Stop a battery pack from rattling in its bay. The pack holds three round cells side by side, so its top has three crowns, running along x at y = 0 and ±18.5 mm from the bay's centre. It measures 69 x 56 x 19 mm and weighs 145 g. A screwed cover presses it up from below until 1 mm is left between the crowns and the bay's flat ceiling.

The ceiling measures about 70 x 57 mm. The pack's lead leaves through an opening of 12 x 7 mm in it, centred at x = -26, y = 22.5, and must stay free.

The pad has to stay in place when a workshop changes the pack, and must take up the tolerances of pack and cover. 50,000 a year.

A 1 mm gap that varies with pack and cover wants something soft, so I use polyurethane foam, 1.5 mm thick. Squeezed by a third, it still presses if the gap comes out somewhat larger, and does not strain the cover if it comes out smaller.

It is 40 mm long across the cells, which covers all three crowns with 1.5 mm to spare beyond the outer ones. Along the cells 36 mm is enough. That keeps its edge 2 mm away from the opening for the lead, so the pad needs no notch and fits either way round.

It is cut from self-adhesive sheet on a steel-rule die and stuck to the ceiling, where it stays when the pack comes out. The corners have a 3 mm radius, so that they do not peel.

CAD program (CadQuery, mm):

```python
"""Battery pad."""

import cadquery as cq

PAD_T = 1.5

pad = cq.Workplane("XY").rect(36, 40).extrude(PAD_T).edges("|Z").fillet(3)

result = pad
```
